A handwheel, 61 mm across, cranks the worm of a small rotary table. Finger and thumb turn it by this grip, which stands on the wheel's front face.

What it has to do:
- Fit a through hole tapped M5, parallel to the wheel's axis and 25 mm from it, where the rim is 11 mm thick.
- Leave the back of the rim free, as fingers reach round it.
- Take 30 N across it, anywhere along its length.
- Let the fingers keep their hold as the wheel turns, turn after turn.
- Stay tight in use, among oil, coolant and chips.
- Stand out at most 45 mm from the face, to keep within the table's plan space.

Yearly need: 1,500.

A fixed, smooth pin is enough here, because finger and thumb can slide round it. It is turned in one piece from free-cutting steel bar and blackened. The grip is 7 mm across and 27 mm long, room for finger and thumb and well inside the 45 mm allowed.

An M5 stud, 8 mm long, ends 3 mm short of the back of the 11 mm rim. Beside the shoulder the thread is relieved to 3.9 mm over 2 mm, so the shoulder pulls up flat against the wheel. This neck is the weakest section: 30 N at the tip gives 30 × 29 / (π × 3.9³ / 32) = 149 MPa, and cold-drawn bar of this steel yields above 300 MPa.

A round pin offers no flats to a spanner, so its end has a screwdriver slot, 1 mm wide and 2 mm deep. Thread lock keeps it from working loose.

CAD program (FreeCAD, mm):

```python
"""Handle."""

import FreeCAD as App
import Part
from FreeCAD import Vector

EDGE = 0.5  # broken edges
PITCH = {4: 0.7, 5: 0.8, 6: 1, 8: 1.25, 14: 1}  # ISO metric threads; M14 is fine
RELIEF_W = 2  # thread reliefs
PEG_D = 7
HANDLE_L = 27
PEG_STUD = 8
PEG_SLOT = 5  # for a screwdriver
DRIVER_W = 1
DRIVER_DEPTH = 2


def rim(part, d, z):
    """The circular edge of that diameter at that height."""
    return [e for e in part.Edges if isinstance(e.Curve, Part.Circle) and abs(2 * e.Curve.Radius - d) < 1e-3 and abs(e.Curve.Center.z - z) < 1e-3]


def disc(d, z0, z1):
    """A turned or bored diameter between two heights."""
    return Part.makeCylinder(d / 2, z1 - z0, Vector(0, 0, z0))


def relief(d):
    return round(d - 1.4 * PITCH[d], 1)


def slot(length, width, z):
    """A round-ended slot face along x, centred on the axis at that height."""
    r = width / 2
    x = length / 2 - r
    return Part.Face(Part.Wire([
        Part.LineSegment(Vector(-x, -r, z), Vector(x, -r, z)).toShape(),
        Part.Arc(Vector(x, -r, z), Vector(x + r, 0, z), Vector(x, r, z)).toShape(),
        Part.LineSegment(Vector(x, r, z), Vector(-x, r, z)).toShape(),
        Part.Arc(Vector(-x, r, z), Vector(-x - r, 0, z), Vector(-x, -r, z)).toShape(),
    ]))


length = HANDLE_L

peg = disc(PEG_D, 0, length)
peg = peg.fuse(disc(relief(5), -RELIEF_W, 0))
peg = peg.fuse(disc(5, -PEG_STUD, -RELIEF_W)).removeSplitter()
peg = peg.makeChamfer(EDGE, rim(peg, PEG_D, length) + rim(peg, 5, -PEG_STUD))
peg = peg.cut(slot(PEG_SLOT, DRIVER_W, length).extrude(Vector(0, 0, -DRIVER_DEPTH)))

result = peg
Part.show(result)
```
